A safety scanner of 3.3 kg must sit on a truck's nose, be levelled fore and aft, and come off with its holder without losing that setting. The scanner is 155 mm wide. Heights are from its underside. It has M6 threads in both sides at 45 and 165 mm, 32 mm ahead of its back, and its window begins 60 mm ahead of the back. The back stands 14 mm in front of a steel pad, 96 mm wide, that reaches from 57 mm below to 65 above. The pad has two M8 threads 64 mm apart at 19 mm below, and a 20 mm cable hole at 30 above. A cover with an opening 178 mm wide passes round it all. 60 a year.

To keep the setting, the holder's own screws must be reachable with the scanner in place. The bracket therefore has a tongue, 96 mm wide, that hangs below the scanner and takes the two M8 screws.

Above it, a U of 5 mm S235 sheet holds the scanner between its sides. It is 156 mm wide inside: at 155 mm, exactly the scanner's width, paint or a tight fold would keep the scanner out. The side screws draw that 1 mm of play in. Outside it is 166 mm, which leaves 6 mm to the cover on each side. These screws need button heads, which stand out 3.3 mm and leave the cover about 3 mm; the 6 mm heads of cap screws would all but touch it. The sides reach 66 mm forward and end 8 mm short of the window, so they don't cut the view.

The four side holes are 7.6 mm for M6 screws. That play lets the scanner tilt by about 0.8° forward or back before it is clamped. A 20 mm hole in the back passes the cable. It is laser cut and folded twice, with no welding to pull it out of square.

The part in build123d (millimetres):

```python
"""Scanner bracket. z is the height above the floor, with the scanner's underside at z = 205. Forward is -y, and the pad's face is at y = -710."""

from build123d import *

SIDES = (-1, 1)
UP = (0, 0, 1)
FRONT = (0, -1, 0)
REAR = (0, 1, 0)
RIGHT = (1, 0, 0)
CUT = Mode.SUBTRACT
CLEAR = {3: 3.4, 4: 4.5, 5: 5.5, 6: 6.6, 8: 9, 10: 11, 12: 13.5, 16: 17.5}
WIRE_HOLE = 20
SKIRT_FRONT = -685
SCANNER_W = 155
PAD_T = 25
PAD_HALF = 48
PAD_LOW = 148
PAD_Z = 235
PAD_HOLES = [(-32, 186), (32, 186)]
CRADLE_T, CRADLE_DEEP, CRADLE_LOW, CRADLE_TOP, CRADLE_HOLES = 5, 66, 195, 405, (250, 370)
CRADLE_PLAY = 1  # room for paint and the folds' tolerance, which the side screws draw in


def at(point, axis=UP, across=None):
    """A place whose z points along axis."""
    return Plane(point, x_dir=across or (REAR if abs(axis[0]) > 0.99 else RIGHT), z_dir=axis).location


def face_on(y):
    """For a plate that is drawn in x and z, and grows toward -y."""
    return at((0, y, 0), FRONT)


def drilled(d, depth, *places):
    """Holes that sink from each place against its axis."""
    with Locations(*places):
        Cylinder(d / 2, depth, align=(Align.CENTER, Align.CENTER, Align.MAX), mode=CUT)


def outline(*corners):
    """A flat shape from its corners (x, y) or (x, y, radius)."""
    area = sum(a[0] * b[1] - b[0] * a[1] for a, b in zip(corners, corners[1:] + corners[:1]))
    with BuildSketch() as shape:
        Polygon(*[c[:2] for c in corners[::1 if area > 0 else -1]], align=None)
        for x, y, *radius in corners:
            if radius:
                fillet(shape.vertices().sort_by_distance((x, y, 0))[0], radius[0])
    return shape.sketch


def folded(path, thickness, radius):
    """The section of a bent strip. Its outside follows path, which turns left; radius is the outside one."""
    points = [Vector(*p) for p in path]
    lefts = [Vector(0, 0, 1).cross(b - a).normalized() for a, b in zip(points, points[1:])]
    inner = [p + (a + b) * (thickness / (1 + a.dot(b))) for p, a, b in zip(points, lefts[:1] + lefts, lefts + lefts[-1:])]
    bent = lambda row, r: [(p.X, p.Y, r)[:3 if 0 < k < len(row) - 1 else 2] for k, p in enumerate(row)]
    return outline(*bent(points, radius), *bent(inner, radius - thickness)[::-1])


CRADLE_Y = SKIRT_FRONT - PAD_T
CRADLE_SCREW_Y = CRADLE_Y - CRADLE_DEEP + 20

half = (SCANNER_W + CRADLE_PLAY) / 2 + CRADLE_T
with BuildPart() as bracket:
    section = folded([(half, CRADLE_Y - CRADLE_DEEP), (half, CRADLE_Y), (-half, CRADLE_Y), (-half, CRADLE_Y - CRADLE_DEEP)], CRADLE_T, 2.25 * CRADLE_T)
    extrude(Pos(0, 0, CRADLE_LOW) * section, CRADLE_TOP - CRADLE_LOW)
    extrude(face_on(CRADLE_Y) * outline((-PAD_HALF, CRADLE_LOW), (-PAD_HALF, PAD_LOW, 8), (PAD_HALF, PAD_LOW, 8), (PAD_HALF, CRADLE_LOW)), CRADLE_T)
    drilled(WIRE_HOLE, CRADLE_T, at((0, CRADLE_Y, PAD_Z), REAR))
    drilled(CLEAR[8], CRADLE_T, *[at((x, CRADLE_Y, z), REAR) for x, z in PAD_HOLES])
    drilled(CLEAR[6] + 1, CRADLE_T, *[at((s * half, CRADLE_SCREW_Y, z), (s, 0, 0)) for s in SIDES for z in CRADLE_HOLES])  # with play to level the scan

result = bracket.part
```
